Twenty clear plastic tubes drop seed into a row of tray cells. Their upper ends are fixed in a bar, but the tubes are 128.5 mm long and their lower ends would wander. Please design the piece that keeps those ends in line with the cells.

The tubes are 13 mm outside, in one straight row at 26.6 mm pitch, 505.4 mm between the first and last centres. Their ends hang only 3 mm above the passing trays, and nothing may reach lower than the tubes do. Two upright plates at the ends of the row leave 670 mm clear, centred on it.

The piece hangs from the tubes alone, so it must be light. Moist peat and an occasional knock from a badly filled tray are to be expected. 200 a year.

One strip with twenty holes ties all the ends together, so a knock on one tube is shared by the whole row. Laser cutting sets the pitch directly and needs no drilling jig.

I choose 5052 aluminium, 3 mm thick. It resists the damp, and the strip weighs only about 0.14 kg on its twenty tubes. The thickness also gives each glued joint 3 mm of depth. Holes are 13.3 mm, leaving 0.15 mm all round for epoxy, and the tubes finish flush with the underside, so nothing hangs below them.

The strip is 34 mm wide, with 10 mm of metal on each side of the holes to keep it straight. At 580 mm long, it keeps 30 mm of metal beyond the end holes and clears the upright plates by 45 mm at each end. The corners are rounded to 2 mm.

The model, in build123d:

```python
"""Outlet strip."""

from build123d import *

CELL = 26.6
CELLS = 20
CELL_YS = [(k - (CELLS - 1) / 2) * CELL for k in range(CELLS)]
DROP_D = 13
OUTLET = (34, 580, 3)
UP = (0, 0, 1)
DOWN = (0, 0, -1)
BACK = (0, 1, 0)
RIGHT = (1, 0, 0)
FROM_BASE = (Align.CENTER, Align.CENTER, Align.MIN)


def facing(point, way, across=None):
    """The plane at a point whose z looks that way."""
    return Plane(point, across or (BACK if abs(way[0]) > 0.9 else RIGHT), way)


def holes(d, deep, points, way=DOWN):
    with Locations(*[facing(p, way) for p in points]):
        Cylinder(d / 2, deep, align=FROM_BASE, mode=Mode.SUBTRACT)


with BuildPart() as strip:
    with BuildSketch():
        RectangleRounded(*OUTLET[:2], 2)
    extrude(amount=OUTLET[2])
    holes(DROP_D + 0.3, OUTLET[2], [(0, y) for y in CELL_YS], UP)

result = strip.part
```
